- Six of these hold a quadcopter's top plate 23 mm above its rear deck; 12,000 are needed a year.
- M3 screws enter from both ends. From above they reach 6 mm in. From below they reach 7 mm at four places, where they also clamp an arm root, and 5 mm at the other two.
- Two of the six carry a soft antenna mount. Its sleeves, 5.8 mm in the bore and 13 mm long, are pushed on from the top end and must not slip.
- Two others each hold a 4.4 mm battery lead, lashed on at mid-height with a 2.5 mm cable tie that must not slide.
- Fingers must be able to hold the piece while a screw is tightened.
- Vibration from the motors; dry air to 40 °C; low mass.

One shape serves all six places, since the sleeves and ties ask for different parts of its length. It is turned from 6061-T6 bar, 6 mm across.

The first 6 mm at each end is knurled. That gives fingers a hold, and the sleeves stretch 0.2 mm over it. Between the ends the post narrows to 4.8 mm, which saves mass and keeps a cable tie from sliding off.

A 2.5 mm hole runs right through and is tapped M3 for 8.5 mm from each end, more than the longest screw reaches. Where the threads reach into the waist, 0.9 mm of wall remains. Both ends are alike, so the post can't go in the wrong way up.

The part in build123d (millimetres):

```python
"""Short standoff. The first 6 mm at each end is drawn smooth, at the size over its knurl; the knurl itself is not modelled and must be called for on the drawing."""

import math
from build123d import *

M3 = 3
M3_CORE = 2.5
BAY_H = 23
POST_D, POST_WAIST, POST_GRIP, POST_BLEND, POST_TAP, POST_DRILL = 6, 4.8, 6, 1.5, 8.5, 11
EDGE = 0.3  # lead-in of turned pieces


def half_section(points):
    """The face (radius, z) that is revolved about Z."""
    return Face(Wire.make_polygon([(r, 0, z) for r, z in points]))


def drill_point(d):
    return d / 2 / math.tan(math.radians(59))


length = BAY_H

r, waist = POST_D / 2, POST_WAIST / 2
outside = [(M3 / 2 + EDGE, 0), (r - EDGE, 0), (r, EDGE), (r, POST_GRIP), (waist, POST_GRIP + POST_BLEND)]
inside = [(0, POST_DRILL + drill_point(M3_CORE)), (M3_CORE / 2, POST_DRILL)] if length > 2 * POST_DRILL + 4 else []
end = inside + [(M3_CORE / 2, POST_TAP), (M3 / 2, POST_TAP), (M3 / 2, EDGE)] + outside
with BuildPart() as post:
    revolve(half_section(end + [(x, length - z) for x, z in reversed(end)]), Axis.Z)

result = post.part
```
